Each drive wheel of a tow tractor throws dust and water toward an open electrical bay beside it. A guard must close the gap over the wheel. Distances count outward from the vehicle's centre plane and up from the floor.

- Tyre: 150 mm in diameter, from 310 to 360 mm out, standing on the floor.
- A steel plate with its top at 128 mm ends 305 mm out. The guard closes the space above it.
- Two posts, ahead of the wheel and behind it, stand 180 mm apart and reach from 316 to 356 mm out.
- A removable side panel has its inner face at 356 mm.
- Only splashes and small stones load it.
- 40 a year, the same part on both sides.

The guard needs a wall toward the electrics and a roof over the tyre. One piece of 2 mm DC01, laser-cut and folded, gives both without a seam between them.

The wall stands on the plate's edge, 302 to 304 mm out, which leaves 6 mm to the tyre. It is 34 mm high, so the roof's underside lies at 160 mm, 10 mm over the tread. The roof reaches to 355 mm and stops 1 mm short of the side panel, which can still be taken off.

At each end a 22 mm tab folds outward and laps 8 mm onto the post, where it is welded. The tabs end 5 mm below the roof's upper face, so their bends don't run into the roof's bend. The shape is symmetrical and fits either side.

The box is 178 mm wide, over its roof and over its tabs. At 180 mm it would be just as wide as the space between the posts, and wouldn't go in where they stand a little close. The tabs' welds bridge the 1 mm that this leaves at each end.

The folds leave a slit between each tab and the roof's underside, 3 mm high and 12 mm long from the wall to the post, and spray could pass through it to the electrics. At the wall it is open upward too, where the roof's corner is cut away 5 mm by 4 mm. Seam sealant fills both slits and both corners, and the 1 mm between the roof and each post. It goes on once the box is welded in and painted, before the wheel is fitted.

The part in FreeCAD (millimetres):

```python
"""Wheel box."""

import FreeCAD as App
import Part
from FreeCAD import Vector

HALF = 358
SKIN, BEND_R, SEAM = 2, 2, 1
TUBE_W = 40
PLATE = 8
WHEEL_POST = 110  # axle to the middle of each wheel post
DRIVE_PLATE_Z = 120
DRIVE_TOP = DRIVE_PLATE_Z + PLATE
WHEEL_BOX_X, WHEEL_BOX_TOP, WHEEL_BOX_TAB = 302, 162, 22  # its wall stands on the drive plate, between the wheel posts


def folded_strip(corners, half_width, thickness=SKIN, radius=BEND_R):
    """Sheet folded square along x. corners: (y, z) of its outer face, which lies to the left of the way."""
    a, b, c = [Vector(-half_width, y, z) for y, z in corners]
    m = (b - a).normalize().cross(Vector(1, 0, 0))
    n = (c - b).normalize().cross(Vector(1, 0, 0))
    middle = (m + n).normalize()
    outer = radius + thickness
    centre = b + (m + n) * outer
    profile = Part.Wire([
        Part.LineSegment(a, centre - m * outer).toShape(),
        Part.Arc(centre - m * outer, centre - middle * outer, centre - n * outer).toShape(),
        Part.LineSegment(centre - n * outer, c).toShape(),
        Part.LineSegment(c, c + n * thickness).toShape(),
        Part.LineSegment(c + n * thickness, centre - n * radius).toShape(),
        Part.Arc(centre - n * radius, centre - middle * radius, centre - m * radius).toShape(),
        Part.LineSegment(centre - m * radius, a + m * thickness).toShape(),
        Part.LineSegment(a + m * thickness, a).toShape(),
    ])
    return Part.Face(profile).extrude(Vector(2 * half_width, 0, 0))


def side_flanges(y0, y1, x, drop):
    """Two flanges folded down from a flat that ends at +-x."""
    outer = BEND_R + SKIN
    end = Part.Face(Part.makePolygon([
        Vector(x, y0, 0), Vector(x, y1, 0), Vector(x, y1, -SKIN), Vector(x, y0, -SKIN), Vector(x, y0, 0),
    ]))
    fold = end.revolve(Vector(x, 0, -outer), Vector(0, 1, 0), 90)
    leg = Part.makeBox(SKIN, y1 - y0, drop - outer, Vector(x + BEND_R, y0, -drop))
    corners = [e for e in leg.Edges
               if abs(e.CenterOfMass.z + drop) < 1e-6 and abs(e.Length - SKIN) < 1e-6]
    flange = fold.fuse(leg.makeFillet(2, corners))
    return [flange, flange.mirror(Vector(0, 0, 0), Vector(1, 0, 0))]


# Origin at the foot of its wall, in the face toward the electrics; y is up, and its roof reaches out to the side panel
half, high, reach = WHEEL_POST - TUBE_W / 2 - SEAM, WHEEL_BOX_TOP - DRIVE_TOP, HALF - SKIN - SEAM - WHEEL_BOX_X  # a seam's room at each post and at the side panel
bend = BEND_R + SKIN
box = folded_strip([(0, 0), (high, 0), (high, -reach)], half - bend)
roof = Part.makeBox(2 * half, SKIN, reach - bend - SEAM, Vector(-half, high - SKIN, -reach))
flanges = side_flanges(0, high - bend - SEAM, x=half - bend, drop=WHEEL_BOX_TAB)  # sealant fills the slit between each tab and the roof

result = box.multiFuse([roof] + flanges).removeSplitter()
Part.show(result)
```
